The installer takes this cover off a fan's wiring box to connect the mains, then shuts it to IP54. With the joint plane as datum, the box offers a flat rim, 104 mm across its slightly bowed sides and 95 mm across its opening, and two ears centred 57.5 mm either side of the middle, with pilot holes for 3.9 mm tapping screws with 7.4 mm heads. Capacitor leads loop a little above the joint, and 25 mm of height is free. A 3 mm foam seal goes between the two and should be squeezed by about 30%. The room is damp and cold; 50,000 a year.

It covers live terminals, so I mould it in flame-retardant PC-ABS, with 1° of draft and a 2.5 mm top. At 12 mm high it leaves 9.5 mm inside for the looping leads.

The seal sits in a recess 2.1 mm deep, which squeezes 3 mm foam by 30% when the ears meet the box. The ears and a 1.3 mm lip round the recess are the stop, so tightening the screws harder doesn't crush the seal. The lip also shields the foam from splashes and centres it. The rim is 104 mm across, flush with the box.

Two screws are enough to open and close quickly. Each ear is 6 mm thick, with a 4.5 mm clearance hole and an 8.2 mm seat that sinks the head by 1.8 mm. Small cores from below, 3 mm across, thin out the ears' thick roots and leave a 1.5 mm skin on top, which limits sink marks. The upper edge is rounded to 2 mm. Everything opens in a straight pull.

The model, in CadQuery:

```python
"""Lid. Its underside, the seam, is z = 0."""

import math

import cadquery as cq

M4_CLEAR = 4.5
BOX_W, RIM_W, LID_W, SIDE_R, CORNER_R = 100, 104, 102.6, 300, 30
RIM_H = 3
LID_H = 12
LID_EDGE_R = 2
INSIDE_R = 1
WALL = 2.5
DRAFT = 1
EAR_X = 57.5
EAR_R = 5.5
EAR_ROOT = 13
LID_EAR_H = 6
EAR_CORES = (107.4, 11.8)
EAR_CORE_D = 3
EAR_SKIN = 1.5
HEAD_SEAT_D = 8.2
HEAD_SEAT_H = 1.8
GASKET_GAP = 2.1
LIP = 1.3
EARS = [(EAR_X, 0), (-EAR_X, 0)]


def box_outline(width):
    """A square with bowed sides and round corners; all widths are offsets of one shape."""
    grow = (width - BOX_W) / 2
    side_c = SIDE_R - BOX_W / 2  # side arcs are centred this far beyond the middle
    reach = SIDE_R - CORNER_R  # from a side arc's centre to a corner arc's centre
    corner_c = (math.sqrt(2 * reach**2 - side_c**2) - side_c) / 2
    # where the side and corner arcs meet
    far = (SIDE_R + grow) * (corner_c + side_c) / reach - side_c
    near = (SIDE_R + grow) * corner_c / reach
    mid = corner_c + (CORNER_R + grow) / math.sqrt(2)
    half = width / 2
    return (
        cq.Workplane("XY")
        .moveTo(far, -near)
        .threePointArc((half, 0), (far, near))
        .threePointArc((mid, mid), (near, far))
        .threePointArc((0, half), (-near, far))
        .threePointArc((-mid, mid), (-far, near))
        .threePointArc((-half, 0), (-far, -near))
        .threePointArc((-mid, -mid), (-near, -far))
        .threePointArc((0, -half), (near, -far))
        .threePointArc((mid, -mid), (far, -near))
        .close()
    )


def ear_outline():
    """A tapering ear with a round tip; its root lies in the wall."""
    tip_x = EAR_X + EAR_R * math.cos(math.radians(55))
    tip_y = EAR_R * math.sin(math.radians(55))
    return (
        cq.Workplane("XY")
        .moveTo(tip_x, -tip_y)
        .threePointArc((EAR_X + EAR_R, 0), (tip_x, tip_y))
        .lineTo(BOX_W / 2 - 1, EAR_ROOT)
        .lineTo(BOX_W / 2 - 1, -EAR_ROOT)
        .close()
    )


def drafted(outline, height, edge_radius=0):
    prism = outline.extrude(height, taper=DRAFT)
    if edge_radius:
        prism = prism.faces(">Z").edges().fillet(edge_radius)
    return prism


def cones(places, bottom_r, top_r, height):
    """Upright cones standing on the points of a workplane."""
    cone = cq.Solid.makeCone(bottom_r, top_r, height)
    return places.eachpoint(lambda loc: cone.moved(loc))


body, rim = drafted(box_outline(LID_W), LID_H, LID_EDGE_R), drafted(box_outline(RIM_W), RIM_H)
room = drafted(box_outline(LID_W - 2 * WALL - 0.6), LID_H - WALL, INSIDE_R)
ear = drafted(ear_outline(), LID_EAR_H)
recess = box_outline(RIM_W - 2 * LIP).extrude(GASKET_GAP)

ear_cores = cones(
    cq.Workplane("XY").rarray(*EAR_CORES, 2, 2),
    EAR_CORE_D / 2, EAR_CORE_D / 2 - 0.1, LID_EAR_H - EAR_SKIN,
)
head_seats = cones(
    cq.Workplane("XY", origin=(0, 0, LID_EAR_H - HEAD_SEAT_H)).pushPoints(EARS),
    HEAD_SEAT_D / 2, HEAD_SEAT_D / 2 + 0.1, HEAD_SEAT_H,
)
screw_holes = cones(
    cq.Workplane("XY").pushPoints(EARS),
    M4_CLEAR / 2 - 0.1, M4_CLEAR / 2 + 0.1, LID_EAR_H,
)

result = (
    body.union(rim)
    .union(ear)
    .union(ear.mirror("YZ"))
    .cut(room)
    .cut(recess)
    .cut(ear_cores)
    .cut(head_seats)
    .cut(screw_holes)
)
```
